- Needed: a soft bed under one row of 50 glass microscope slides standing on their long edges in a plastic tray. It stops the edges chipping when a slide is dropped in by hand.
- Datum: centre of the row's floor, x along the row, y to the rear, z up from the floor.
- The floor is flat to x = ±100.5. Rib tips stand at y = ±35.1.
- A printed strip 0.25 mm thick lies from y = 25.25 to 34.75 and must stay visible.
- Slides are 75 to 76.2 mm long, centred on y = 0, 25 to 26 mm high and 1 to 1.2 mm thick. A card above them has its underside at z = 27.95.
- Load: 50 slides, 2.9 N in all, for years.
- Dry, -20 to 60 °C, brushed clean. It must not shift when the tray is turned over.
- 100,000 a year.

The liner has to be soft, stay flat under a small load for years and shed no fibres on the glass. Cork sheet does that; foam takes a set and felt loses fibres. The load is tiny: 2.9 N over 50 edges, each 1 mm by 60 mm, is about 0.001 MPa.

Thickness is limited from above. A 26 mm slide leaves 1.95 mm under the card. I give 1 mm to the cork and keep 0.95 mm of headroom.

The sheet is 200 x 60 mm. It butts against the printed strip and ends 0.4 mm short of the front ribs, with 0.5 mm free at each end. A slide's middle lies well inside the cork, so it stands level although its rear end overhangs.

A plain rectangle with 0.5 mm corners suits a steel-rule die. The stock comes with adhesive on its back, so the liner is pressed down by hand and stays put upside down.

CAD program (build123d, mm):

```python
"""Cork liner. The origin is the middle of its underside, which lies at (0, -4.75, 0) from the brief's datum."""

from build123d import *

LINING_L, LINING_R = 200, 0.5
CORK_W, CORK_T = 60, 1
length = LINING_L
width = CORK_W
thickness = CORK_T

with BuildPart() as part:
    with BuildSketch():
        RectangleRounded(length, width, LINING_R)
    extrude(amount=thickness)

result = part.part
```
